- In a robot's elbow, this part joins the forearm's bearing to the gear ring that rolls the forearm.
- Datum: rear face of the bearing's inner ring, x = 0, forward positive, on the roll axis.
- Bearing inner ring: bore 80 mm, 22 mm wide.
- Gear ring: bore 80 mm, 17 mm thick. It faces rearwards, and its seat lies at x = −44.5 under a shim of about 0.5 mm.
- The forearm ahead has ten M5 threads on a 97 mm circle. Ring, shim and bearing have clearance holes on the same circle.
- A cable liner of 65 mm is pressed in from the rear as far as x = 0, and must keep the surrounding grease out of the cables.
- The housing round it has a bore of 132 mm.
- Peak torque 300 N m, reversing, at up to 70 rpm. The forearm also bends the joint with up to 860 N m.
- 3,000 a year.

The part is a spacer that centres a ring at each end and passes 300 N m between them. I turn it from C45 hollow bar.

Its body is 110 mm across and 44.5 mm long, which sets the gear ring at its distance from the bearing. A pilot of nearly 80 mm at each end centres the neighbours: 8 mm long in the bearing, 5.5 mm in shim and ring. The torque passes by friction alone.

Ten long screws run from the gear ring through everything into the forearm, so one set clamps the whole stack. Each must give 300 / 0.0485 / 0.15 / 10 = 4.1 kN for the torque and 4 × 860 / 0.097 / 10 = 3.5 kN against bending. Together that is about 540 MPa in an M5, which suits class 12.9. The 5.5 mm holes are eight diameters deep and are drilled from both ends.

The 65 mm bore holds the liner over 50 mm. This long press fit also keeps the grease out at the rear. At the front, grease can creep along the screw holes and in between the flat faces, so each joint from this body to the forearm takes flange sealant inside the screw circle.

CAD program (CadQuery, mm):

```python
"""J4 spindle, on the forearm's roll axis. Its z is the brief's x: z = 0 is the rear face of the bearing's inner ring, and +z points forward."""

import cadquery as cq

CLEARANCE = {3: 3.4, 4: 4.5, 5: 5.5, 6: 6.6, 8: 9, 10: 11, 12: 13.5, 16: 18}
LEAD_IN = 0.5
PILOT_PLAY = 0.03

PILOT = 80 - PILOT_PLAY
FLANGE = 110
BORE = 65
REAR, FLANGE_REAR, FRONT = -50, -44.5, 8
BOLT_SIZE, BOLT_CIRCLE, BOLT_COUNT = 5, 97, 10

flange = (
    cq.Workplane("XY", origin=(0, 0, FLANGE_REAR))
    .circle(FLANGE / 2)
    .extrude(-FLANGE_REAR)
    .edges("%CIRCLE")
    .chamfer(LEAD_IN)
)

spindle = (
    cq.Workplane("XY", origin=(0, 0, REAR))
    .circle(PILOT / 2)
    .extrude(FRONT - REAR)
    .edges("%CIRCLE")
    .chamfer(LEAD_IN)
    .union(flange)
)

# Bore, with a lead-in at both ends
spindle = (
    spindle.copyWorkplane(cq.Workplane("XY", origin=(0, 0, FRONT)))
    .hole(BORE)
    .edges("%CIRCLE")
    .edges(cq.selectors.RadiusNthSelector(0))
    .chamfer(LEAD_IN)
)

# Clearance holes for the forearm's bolts
spindle = (
    spindle.copyWorkplane(cq.Workplane("XY"))
    .polarArray(BOLT_CIRCLE / 2, 0, 360, BOLT_COUNT)
    .hole(CLEARANCE[BOLT_SIZE])
)

result = spindle
```
